A toy robot's 230 g head nods on this bracket, which straddles the neck. From the middle of the nod axis (mm, x left, y back, z up), the neck is 40 wide. A servo spline already stands out to x 24 on the left when the bracket goes on; a 7.6 journal follows. On the right a 7 mm pivot is added. The head's posts take 2 mm screws at (±37, -9.5) and (±37, 18), faces at z 1. A tab on the neck, 12 wide and 10 degrees long, rises to radius 20, centred 5 degrees behind vertical. It must stop the head 2 degrees beyond 20 up and 10 down, against 50 N. Two 1.2 spring legs, 10.8 apart and 12 long, point up and back at 45 degrees, at x 25 and 30.6, and must drive the bracket with up to 0.21 N m; from x 24.2 outward the space is taken out to radius 9 between the legs, and out to radius 6 all round the axis. Lifting by the head pulls 20 N. 30,000 a year.

Stiff arms in little room point to glass-filled nylon, PA6-GF30, moulded as an arch with 3.2 cheeks and a 2.5 roof.

The arch is not centred. Its left cheek starts at x 20.8 and its right at -23.7. Pushed left by 3.4, it clears the spline's end while the right cheek still misses the neck; then it drops back over the spline. The bores are 7.8 and 7.2, for 0.2 of play.

The neck's tab runs in a slot through the roof, 44.4 degrees long: 30 of travel, 2 spare at each end, 10 for the tab and a little play. The roof is flat and the tab ends at radius 20, so they meet on 12 x 1.6 mm, where 50 N is still under 3 MPa.

Four feet, 6.4 x 2.5, reach out to the posts. Lifting pulls at the axis, which lies nearer the front pair, and puts 6.5 N on each of those; at 13 mm that is 85 N mm, about 13 MPa even without the gussets. The stop asks more: 50 N at radius 19 is 0.95 N m, which the feet, 27.5 apart, take with 17 N each. That is 34 MPa without the gussets, and damp PA6-GF30 breaks at about 100. A lug on the left cheek, at radius 9.5 to 12.5, fills the 9.6 between the spring's legs and has a lead-in at its tip.

The model, in build123d:

```python
"""Head seat."""

import math
from build123d import *

DRAFT = 0.6
CLEAR = 2.3
SHUT_OFF = 4  # the lean of edges along which a mould's halves shut on each other
NECK_ROWS = [(0, 0), (7, 0.15), (13.5, 0.5), (17.3, 1.3), (19.3, 3), (20, 5.5)]  # x, inset from the neck's profile
NECK_X = NECK_ROWS[-1][0]
NOD_SERVO_X = 20.5
PIVOT_D = 7
CHEEK_T, SEAT_HALF, SEAT_Z, SEAT_FOOT = 3.2, 13, (-5.8, 17, 19.5), (1, 3.5)  # about the nod axis
SEAT_SCREWS = [(x, y) for x in (-37, 37) for y in (-9.5, 18)]
NOD_UP = 20
NOD_DOWN = 10
OVERRUN, NOD_TAB = 2, (20, 5, 6)  # degrees from a range's end to its stop; the nod stop's radius, half angle and half length
SAVER_AT = 45
SAVER_WIRE = 1.2
SAVER_R = 5.4
HORN_JOURNAL = 7.6
HORN_X = (24.2, 25.6, 31.4, 33.2)
SEAT_LUG = (9.5, 12.5)
SPLINE_Z = (0.3, 3.5)
SIDE = Plane.YZ
FAR = 200


def cut(*tools):
    add(list(tools), mode=Mode.SUBTRACT)


def keep(tool):
    add(tool, mode=Mode.INTERSECT)


def lean(height, draft=DRAFT):
    return abs(height) * math.tan(math.radians(draft))


def bosses(spots, root, tip, d, on=Plane.XY, draft=DRAFT):
    """Round posts or cores, d across at the tip and wider toward the root."""
    planes = [Plane((*spot, root), z_dir=(0, 0, tip - root)) for spot in spots]
    if not draft:
        return [on * Solid.make_cylinder(d / 2, abs(tip - root), plane) for plane in planes]
    return [on * Solid.make_cone(d / 2 + lean(tip - root, draft), d / 2, abs(tip - root), plane) for plane in planes]


def rods(spots, start, end, d, on=Plane.XY):
    return bosses(spots, start, end, d, on, 0)


def oblong(xs, ys, z, r=0, grow=0):
    (x0, x1), (y0, y1) = sorted(xs), sorted(ys)
    wire = Wire.make_polygon([(x0 - grow, y0 - grow, z), (x1 + grow, y0 - grow, z), (x1 + grow, y1 + grow, z), (x0 - grow, y1 + grow, z)])
    return Face(wire).fillet_2d(r + grow, wire.vertices()).outer_wire() if r else wire


def pad(xs, ys, root, tip, r=0, on=Plane.XY, draft=DRAFT):
    """A rib, block or pocket, at size at the tip and wider toward the root."""
    if not draft:
        return on * prism(oblong(xs, ys, root, r), tip - root)
    return on * Solid.make_loft([oblong(xs, ys, root, r, lean(tip - root, draft)), oblong(xs, ys, tip, r)], ruled=True)


def box(xs, ys, zs, r=0, on=Plane.XY):
    return pad(xs, ys, *zs, r, on, 0)


def about(middle, width):
    return middle - width / 2, middle + width / 2


def prism(wire, height):
    return Solid.extrude(Face(wire), (0, 0, height))


def sector(radii, angles, root, tip, draft=DRAFT):
    """Part of a ring about z, at size at the tip and wider toward the root."""
    def outline(z, grow):
        at = lambda r, side: Vector(r, 0, z).rotate(Axis.Z, sum(angles) / 2 + side * ((angles[1] - angles[0]) / 2 + math.degrees(grow / r)))
        inner, outer = ([at(r, side) for side in (-1, 0, 1)] for r in (radii[0] - grow, radii[1] + grow))
        return Wire([Edge.make_line(inner[0], outer[0]), Edge.make_three_point_arc(*outer), Edge.make_line(outer[2], inner[2]), Edge.make_three_point_arc(*inner[::-1])])
    return Solid.make_loft([outline(root, lean(tip - root, draft)), outline(tip, 0)], ruled=True)


CENTRE = [(0, 0)]
SEAT_IN = (-NECK_X - SPLINE_Z[1] - 0.2, NOD_SERVO_X + SPLINE_Z[0])  # room to pass it over the spline
SEAT_OUT = (SEAT_IN[0] - CHEEK_T, SEAT_IN[1] + CHEEK_T)


def seat_room():
    return pad((SEAT_IN[0] + lean(SEAT_Z[1]), SEAT_IN[1] - lean(SEAT_Z[1] - 3)), (-30, 30), SEAT_Z[0] - 1, SEAT_Z[1], 0)


def stop_slot():
    """The neck's tab runs in it, and meets its ends just beyond the nod's range."""
    half = (NOD_UP + NOD_DOWN) / 2 + OVERRUN + NOD_TAB[1] + 0.2
    return SIDE * sector((SEAT_Z[1] - 1, 30), about(90, 2 * half), -NOD_TAB[2] - 4, NOD_TAB[2] + 4, 0)


def saver_lug(radii, root, tip):
    """An arc that lies between the saver spring's legs, with a lead-in at its tip."""
    half, mouth = SAVER_R - SAVER_WIRE / 2, tip - math.copysign(0.3, tip - root)
    flanks = Solid.make_loft([oblong((0, 20), about(0, 2 * w), z) for z, w in ((root, half + 0.03), (mouth, half - 0.03), (tip, half - 0.33))], ruled=True)
    return (sector(radii, (-80, 80), root, tip) & flanks).rotate(Axis.Z, SAVER_AT)


SEAT_RIB_TOP, SEAT_WIDEST = SEAT_FOOT[1] + 8, sum(SEAT_FOOT) / 2


def seat_profile():
    """The head seat from the side, drawn straight across: a crown, and a lower step for the rear feet. Its ends lean both ways from the feet."""
    steps = (((-SEAT_HALF, SEAT_HALF), SEAT_Z[2]), ((0, SEAT_SCREWS[1][1] + 3.2), SEAT_RIB_TOP))
    crown, step = (pad((-FAR, FAR), ys, SEAT_WIDEST, top, draft=SHUT_OFF) for ys, top in steps)
    upper = crown + step
    return upper + upper.mirror(Plane.XY.offset(SEAT_WIDEST))


(low, _, top), cheeks = SEAT_Z, (SEAT_OUT[0] + lean(SEAT_Z[2]), SEAT_OUT[1] - lean(SEAT_Z[2]))
with BuildPart() as seat:
    add(pad(cheeks, (-FAR, FAR), low, top))
    keep(seat_profile())
    for x, y in SEAT_SCREWS:  # feet, each with a gusset
        side, cheek = math.copysign(1, x), cheeks[x > 0]
        add(box((0, x + side * 3.2), about(y, 6.4), SEAT_FOOT, 2.5))
        add(Solid.make_loft([oblong((cheek - side, x - side * 2.8), about(y, 1.8), SEAT_FOOT[1]), oblong((cheek - side, cheek + side), about(y, 1.6), SEAT_RIB_TOP - 0.5)], ruled=True))
    cut(seat_room(), stop_slot())
    add(SIDE * saver_lug(SEAT_LUG, SEAT_OUT[1] - 0.5, HORN_X[2]))
    cut(*rods(SEAT_SCREWS, 0, 5, CLEAR))
    cut(*rods(CENTRE, NECK_X, SEAT_OUT[1] + 1, HORN_JOURNAL + 0.2, SIDE), *rods(CENTRE, -NECK_X, -30, PIVOT_D + 0.2, SIDE))

result = seat.part
```
